This is the underside of a drone's left wing tip. Datum: aircraft centre line, tilt axis and chord plane. It starts at a seam 905 mm out and ends at 1,085 mm. The leading edge lies 99 mm behind the axis at the seam, 183 at 995 out, 315 at 1,050 and 482 at the end. The trailing edge runs from 548 to 518 mm.

At the seam it continues the wing's section, 18 mm deep at most, 255 mm behind the axis; the depth fades to 3.4 mm at the end. Its rim meets an upper half at the chord plane. Inside, it is bonded to ribs at 905 and 990 mm and to a flat former in the chord plane. The whole tip carries about 30 N at 4 g. Sun and dry weather; 20 a year, and every gram here slows the roll.

The surface curves both ways, so flat sheet can't wrap it. It is also shallow: 18 mm deep over a 449 mm chord, an easy draw for vacuum forming on one simple form. ASA suits the sun.

With 30 N spread over 0.059 m², shared with the upper half, and two ribs and a former behind it, the skin has little to carry. I make it 0.4 mm thick, which comes to about 25 g.

The outer end is closed by a small flat face in the same sheet, so that the two halves leave no hole there. Along the trailing edge the shell keeps a rim 1.6 mm deep with slight draft. That gives the adhesive a small wall instead of a knife edge. The rim is trimmed 0.075 mm short of the chord plane, half the bond line between the halves.

The model, in build123d:

```python
"""Left lower tip."""

import functools
import math
from bisect import bisect_right
from build123d import *

SEAM_GAP = 0.15  # bond line between an upper and a lower skin
BODY_ROWS = [  # y, half width, height of the upper half, height of the pod on it, half width of the pod, depth of the lower half
    (-970, 6, 6, 0, 6, 6), (-945, 22, 22, 0, 20, 26), (-900, 46, 43, 0, 40, 52), (-850, 68, 59, 0, 60, 69),
    (-790, 88, 70, 0, 80, 81), (-730, 101, 73, 2, 90, 84), (-660, 109, 66, 10, 96, 74), (-590, 121, 55, 21, 96, 60),
    (-530, 136, 48, 26, 88, 54), (-480, 152, 48, 16, 76, 54), (-420, 175, 53, 1, 66, 57), (-350, 209, 56, 0, 60, 61),
    (-285, 251, 57, 0, 60, 63), (-216, 302, 57, 0, 60, 63), (-170, 341, 56, 0, 60, 63), (-110, 405, 55, 0, 60, 62), (-22, 530, 54, 0, 60, 60)]
ROOT_X = 302
SHELL, COVER_LAP = 0.75, 5  # of the drone's body, not of this tip: mean wall, and how far the skirt of its upper shell, a cover, laps over the lower one
CHINE = 5  # each half ellipse starts at this angle, which gives its rim draft
SWEEP, ROOT_LE = 27.6, -216
SEAM_X = 905
HINGE_Y = 462
HINGE_GAP = 3
SKIN_END = HINGE_Y - HINGE_GAP / 2
SKIN = 0.6
TIP_SKIN = 0.4
CLOSING = 5  # toward the hinge both faces are plane, and close at this angle
FOIL = {1: dict(root=44, seam=25, hinge=11, nose=60), -1: dict(root=30, seam=18, hinge=5, nose=66)}  # heights of the crest, and at the hinge; the turn at which the round nose ends
CREST_Y = dict(root=50, seam=255)
NOSE_R = 10 + SKIN  # as tight as the skin is rolled
TIP_ROWS = [  # x, leading edge, trailing edge, share of the seam's thickness beyond that of the edge, TIP_EDGE
    (SEAM_X, 99, 548, 1), (935, 117, 547, 0.96), (965, 143, 546, 0.89), (995, 183, 545, 0.79), (1025, 243, 544, 0.65),
    (1050, 315, 542, 0.5), (1068, 388, 538, 0.35), (1079, 445, 530, 0.22), (1085, 482, 518, 0.1)]
TIP_X, TIP_EDGE = SEAM_X + 0.1, 1.6


def sin(a):
    return math.sin(math.radians(a))


def cos(a):
    return math.cos(math.radians(a))


def tan(a):
    return math.tan(math.radians(a))


def between(a, b, share):
    return tuple(p + (q - p) * share for p, q in zip(a, b))


def faired(rows, s):
    """The row at station s, on smooth curves through the given rows."""
    k = min(max(bisect_right([r[0] for r in rows], s) - 1, 0), len(rows) - 2)
    rate = lambda i: [(b - a) / (rows[i + 1][0] - rows[i][0]) for a, b in zip(rows[i], rows[i + 1])]
    slope = lambda i: [2 * p * q / (p + q) if p * q > 0 else 0 for p, q in zip(rate(max(i - 1, 0)), rate(min(i, len(rows) - 2)))]
    h = rows[k + 1][0] - rows[k][0]
    t = (s - rows[k][0]) / h
    return [(1 + 2 * t) * (1 - t) ** 2 * a + t * (1 - t) ** 2 * h * p + t * t * (3 - 2 * t) * b + t * t * (t - 1) * h * q
            for a, b, p, q in zip(rows[k], rows[k + 1], slope(k), slope(k + 1))]


def body_height(x, y, side):
    """Height of the body's outside over (side 1) or under (side -1) the chord plane."""
    _, half, high, pod, pod_half, deep = faired(BODY_ROWS, y)
    arc = (math.sqrt(1 - (x / half * cos(CHINE)) ** 2) - sin(CHINE)) / (1 - sin(CHINE))
    return high * arc + pod * max(1 - (x / pod_half) ** 2, 0) ** 1.5 if side > 0 else deep * arc


def body_line(y, side):
    half = faired(BODY_ROWS, y)[1]
    across = [-half * cos(CHINE + (180 - 2 * CHINE) * k / 24) / cos(CHINE) for k in range(25)]
    return [(x, body_height(x, y, side)) for x in across]


def leading_edge(x):
    return ROOT_LE + (x - ROOT_X) * tan(SWEEP)


def flat_height(y, side):
    return FOIL[side]["hinge"] + (HINGE_Y - y) * tan(CLOSING)


def foil(where, side, turn):
    """The point of the root's or the seam's section where the surface has turned so far from the leading edge: a round nose, a parabola to the crest, and one behind it."""
    crest, high, nose = CREST_Y[where], FOIL[side][where], FOIL[side]["nose"]
    if turn > 90:
        drop, share = flat_height(crest, side) - high, tan(turn - 90) / tan(CLOSING)
        return crest + 2 * drop * share / tan(CLOSING), high - drop * share ** 2
    swept = NOSE_R / cos(SWEEP)
    centre, reach = leading_edge(ROOT_X if where == "root" else SEAM_X) + swept, math.hypot(swept * cos(turn), NOSE_R * sin(turn))
    run, rise, slope = crest - centre, high - NOSE_R, tan(90 - max(turn, nose))
    knee = rise * tan(nose)
    t = (rise - slope * knee) / (rise + slope * (run - 2 * knee))
    return centre - swept ** 2 * cos(turn) / reach + 2 * t * (1 - t) * knee + t * t * run, NOSE_R ** 2 * sin(turn) / reach + rise * t * (2 - t)


FRONT_TURNS = {side: [90 - math.degrees(math.atan((8 - k) / (8 + 4 * k) / tan(half["nose"]))) for k in range(9)] for side, half in FOIL.items()}
BOW_TURNS = [90 + CLOSING * k / 3 for k in range(4)]


def tip_line(x, side):
    _, nose, tail, share = faired(TIP_ROWS, x)
    seam = [foil("seam", side, turn) for turn in (0, 35, *FRONT_TURNS[side], *BOW_TURNS[1:])]
    seam += [between(seam[-1], (SKIN_END, flat_height(SKIN_END, side)), t) for t in (0.33, 0.67, 1)]
    seam += [between(seam[-1], (TIP_ROWS[0][2], TIP_EDGE), t) for t in (0.35, 0.68, 1)]
    along = [(y - seam[0][0]) / (seam[-1][0] - seam[0][0]) for y, _ in seam]
    edge = [TIP_EDGE * min(u * 8, 1) for u in along]
    return [(nose + (tail - nose) * u, e + (z - e) * share) for u, e, (_, z) in zip(along, edge, seam)]


def inset(line, s, side, depth, thick=0):
    """The points of a section at station s, moved in by depth square to the surface, and further for a square-cut rib that is so thick."""
    here, before, after, points = line(s, side), line(s - 0.5, side), line(s + 0.5, side), []
    for k, (u, z) in enumerate(here):
        a, b = here[max(k - 1, 0)], here[min(k + 1, len(here) - 1)]
        du, dz = ((q - p) / math.dist(a, b) for p, q in zip(a, b))
        slope = abs((after[k][1] - before[k][1]) * du - (after[k][0] - before[k][0]) * dz)
        step = depth * min(math.hypot(1, slope), 3) + slope * thick / 2
        if abs(dz) > 0.25 and step * du > 0.4 * z - 1e-6:  # near the rim it moves in sideways
            points.append((u + (step - 0.4 * z * du) / dz, round(0.6 * z, 6)))
        elif k == len(here) - 1:
            points.append((u, z - step / du))
        else:
            points.append((u + step * dz, z - step * du))
    return [(u, side * z) for u, z in points]


def station(line, s):
    return Plane((0, s, 0), (1, 0, 0), (0, -1, 0)) if line is body_line else Plane.YZ.offset(s)


def curve(points):
    return Edge.make_spline([Vector(*p) for p in points], parameters=list(range(len(points))))


def straights(*points):
    return [Edge.make_line(a, b) for a, b in zip(points, points[1:])]


def skin_face(line, s, side, depth):
    """A face of a formed shell, and the corners of the rims before and after it: the cover's skirt, or a tip's trailing edge. Both have draft."""
    points = inset(line, s, side, depth)
    if line is tip_line:
        points[-1] = (points[-1][0] - depth, points[-1][1])
        return [], points, [(points[-1][0] + 0.2, 0)]
    if side < 0:
        return [], points, []
    flare = line(s, side)[-1][0] - inset(line, s, side, SHELL)[-1][0] + 0.3
    points = [(u + math.copysign(flare, u) * max(1 - min(k, len(points) - 1 - k) / 3, 0) ** 2, z) for k, (u, z) in enumerate(points)]
    return [(points[0][0] - 0.3, -COVER_LAP)], points, [(points[-1][0] + 0.3, -COVER_LAP)]


def skin_section(line, s, side, outer, inner):
    """The cut through a shell that lies between two depths under the surface."""
    (a_start, a, a_end), (b_start, b, b_end) = skin_face(line, s, side, outer), skin_face(line, s, side, inner)
    return station(line, s) * Face(Wire([curve(a), *straights(a[-1], *a_end, *b_end, b[-1]), curve(b), *straights(b[0], *b_start, *a_start, a[0])]))


TIP_STATIONS = [TIP_X, 925, 945, 965, 984, 1002, 1018, 1032, 1045, 1056, 1065, 1072, 1077.5, 1081.5, TIP_ROWS[-1][0] - TIP_SKIN]


def trim(side, xs, ys, past=-SEAM_GAP / 2):
    """Keeps what lies between these limits, and reaches so far past the chord plane."""
    with Locations((xs[0], ys[0], -side * past)):
        Box(xs[1] - xs[0], ys[1] - ys[0], 150, align=(Align.MIN, Align.MIN, Align.MIN if side > 0 else Align.MAX), mode=Mode.INTERSECT)


@functools.cache
def tip_shell(side):
    sections = [skin_section(tip_line, x, side, 0, TIP_SKIN) for x in TIP_STATIONS]
    rim = inset(tip_line, TIP_STATIONS[-1], side, 0)
    end = station(tip_line, TIP_STATIONS[-1]) * Face(Wire([curve(rim), *straights(rim[-1], (rim[-1][0] + 0.2, 0), rim[0])]))
    with BuildPart() as part:
        loft(sections)
        extrude(end, TIP_SKIN, dir=(1, 0, 0))
        trim(side, (ROOT_X, 2 * SEAM_X), (0, 2 * HINGE_Y))
    return part.part


result = tip_shell(-1)
```
